A 20 litre isocyanate tank under dry air needs a removable lid. The tank's flange is 380 mm across, with eight M8 threads on a 356 mm circle and a flat gasket of 320 mm bore. The safety valve opens at 3 bar.

The lid takes six fittings with G1/4 threads (dip tube, return, relief return, air inlet, level sensor, and bleed cock with gauge) and a filling elbow with M20 x 1.5. Hexagons measure up to 27 mm, and the gauge is 40 mm across. The dip tube must clear the shell's inside, 316 mm across. Filling and bleeding are done from one side, through a cabinet door. Isocyanate does not settle, so nothing stirs it. One tank per machine, 40 machines a year.

At 3 bar the gasket's bore sees 0.3 x π / 4 x 320² = 24 kN, or 3 kN for each M8 screw. A flat plate is the simplest lid that takes this and also holds threads.

It is 304 stainless, 12 mm thick, laser-cut to 380 mm. As a disc resting freely at the gasket's bore it is stressed to 1.24 x 0.3 x 160² / 12² = 66 MPa, about a third of its yield, which leaves room for the holes' effect. Twelve millimetres also give each G1/4 thread about nine turns, so no bosses need welding on.

The seven ports lie on one circle of 120 mm radius, at steps of 45 degrees with one place left free. Neighbours are 92 mm apart, enough for the gauge and a spanner, and the dip tube stays well inside the shell. The filling port faces the door, with the bleed cock next to it. The middle stays closed, as there is no agitator.

The eight screw holes are 9 mm and lie midway between the ports' directions.

The model, in FreeCAD:

```python
"""Hardener lid."""

import math
import FreeCAD as App
import Part
from FreeCAD import Vector


def row(count, pitch, centre=0):
    """Evenly spaced places about a centre."""
    return tuple(centre + (k - (count - 1) / 2) * pitch for k in range(count))


def polar(radius, angles, z):
    """Points on a pitch circle about the z axis."""
    return [Vector(radius * math.cos(math.radians(a)), radius * math.sin(math.radians(a)), z) for a in angles]


G14 = 13.16
CLEARANCE = {3: 3.4, 4: 4.5, 5: 5.5, 6: 6.6, 8: 9}
LID_D = 380
LID_T = 12
LID_BOLTS = polar(178, row(8, 45), 0)
FILL_PORT, AIR_PORT, SPILL_PORT, DIP_PORT, RETURN_PORT, LEVEL_PORT, BLEED_PORT = polar(120, (0, 45, 135, 180, 225, 270, 315), 0)


def drill(d, depth, points):
    """Tools for holes going up from the points."""
    return [Part.makeCylinder(d / 2, depth, p) for p in points]


def make_hardener_lid():
    holes = drill(CLEARANCE[8], LID_T, LID_BOLTS)
    holes += drill(G14, LID_T, [DIP_PORT, SPILL_PORT, AIR_PORT, LEVEL_PORT, RETURN_PORT, BLEED_PORT])
    holes += drill(20, LID_T, [FILL_PORT])
    return Part.makeCylinder(LID_D / 2, LID_T).cut(holes)


result = make_hardener_lid()
Part.show(result)
```
